Spray liquid reaches the end of a drone's arm through a hose and must turn down into a vertical stem. Design the block that turns it and holds the stem. Datum: the centre of its top face, x outward along the arm, z up.

- It hangs under a flat plate with M3 clearance holes at (±16, ±24). The plate has an opening 38 mm along x by 32 mm, centred, which the block should cover.
- The hose fitting comes from the arm's root along y = 0, z = -10, with a male G1/8 thread 6 mm long.
- The stem rises on the z axis to a shoulder at z = -24. Above it is a male G1/8 end 12 mm long, sealed by a 10 x 1.5 mm O-ring under the thread.
- Liquid pressure is 7 bar. The stem may be knocked in handling.
- It is wet with farm chemicals.
- 600 a year.

Two threaded ports at right angles and a flat foot suit one milled block of 6061-T6, anodised against the chemicals.

The foot is 42 x 58 mm and only 3 mm thick, since it just spreads the load to four screws and covers the plate's opening. A boss 18 mm wide and 24 mm high holds the water. It runs inward to x = -31, where the inlet has 8 mm of G1/8 thread. A 4 mm drill goes on from there to the stem's axis, so no cross hole needs plugging.

The outlet's thread is 13.5 mm deep, so the 12 mm stem stops on its shoulder and not in the hole. The O-ring lies in a recess 13 mm wide and 1.15 mm deep, which squeezes its 1.5 mm cord by 23 %. At 7 bar the pressure over that circle pushes the stem down with 93 N, a small load for the thread.

The model, in FreeCAD:

```python
"""Nozzle base."""

import math
import FreeCAD as App
import Part
from FreeCAD import Vector

CLEAR = {3: 3.4, 4: 4.5}  # clearance holes
DRILL_POINT = 140
G18_D = 9.73
G18_CORE = 8.8
BASE_L, BASE_W, BASE_T, BASE_SCREW = 42, 58, 3, (16, 24)
BOSS_FROM, BOSS_TO, BOSS_W, BOSS_H, INLET_Z = -31, 10, 18, 24, -10
WATER_D, PORT_THREAD, PORT_DEPTH, OUTLET_THREAD, OUTLET_DEPTH = 4, 8, 11, 13.5, 17
SEAL_ID, SEAL_CORD, SEAL_DEPTH = 10, 1.5, 1.15  # the stem's O-ring, squeezed 23 %
SEAL_OD = SEAL_ID + 2 * SEAL_CORD


def tan(degrees):
    return math.tan(math.radians(degrees))


def corners(x, y):
    return [(-x, -y), (x, -y), (x, y), (-x, y)]


def upright(shape):
    """The straight edges parallel to z."""
    return [e for e in shape.Edges if e.BoundBox.XLength < 0.01 and e.BoundBox.YLength < 0.01]


def drilled(d, depth, start, way):
    """The room that a twist drill leaves, from start along way, with its point."""
    hole = Part.makeCylinder(d / 2, depth, start, way)
    point = Part.makeCone(d / 2, 0, d / 2 / tan(DRILL_POINT / 2), start + way * depth, way)
    return hole.fuse(point)


def tapped(d, core, thread, depth, start, way):
    """A blind tapped hole from start along way."""
    return drilled(core, depth, start, way).fuse(Part.makeCylinder(d / 2, thread, start, way))


def make_boss(height):
    """The boss from z = 0 down."""
    boss = Part.makeBox(BOSS_TO - BOSS_FROM, BOSS_W, height, Vector(BOSS_FROM, -BOSS_W / 2, -height))
    return boss.makeFillet(6, [e for e in upright(boss) if abs(e.CenterOfMass.x - BOSS_TO) < 0.01])


def make_plate():
    """The base plate, with fillets where it meets the boss."""
    plate = Part.makeBox(BASE_L, BASE_W, BASE_T, Vector(-BASE_L / 2, -BASE_W / 2, -BASE_T))
    plate = plate.makeFillet(4, upright(plate))
    plate = plate.fuse(make_boss(BASE_T)).removeSplitter()
    inner = [e for e in upright(plate)
             if abs(e.CenterOfMass.x + BASE_L / 2) < 0.01 and abs(e.CenterOfMass.y) < BOSS_W]
    return plate.makeFillet(5, inner)


base = make_plate().fuse(make_boss(BOSS_H)).removeSplitter()

for x, y in corners(*BASE_SCREW):
    base = base.cut(Part.makeCylinder(CLEAR[3] / 2, BASE_T, Vector(x, y, -BASE_T)))

outlet, up = Vector(0, 0, -BOSS_H), Vector(0, 0, 1)
base = base.cut(tapped(G18_D, G18_CORE, OUTLET_THREAD, OUTLET_DEPTH, outlet, up))
base = base.cut(Part.makeCylinder(SEAL_OD / 2, SEAL_DEPTH, outlet, up))

inlet, inward = Vector(BOSS_FROM, 0, INLET_Z), Vector(1, 0, 0)
base = base.cut(tapped(G18_D, G18_CORE, PORT_THREAD, PORT_DEPTH, inlet, inward))
base = base.cut(drilled(WATER_D, -BOSS_FROM, inlet, inward))

result = base.removeSplitter()
Part.show(result)
```
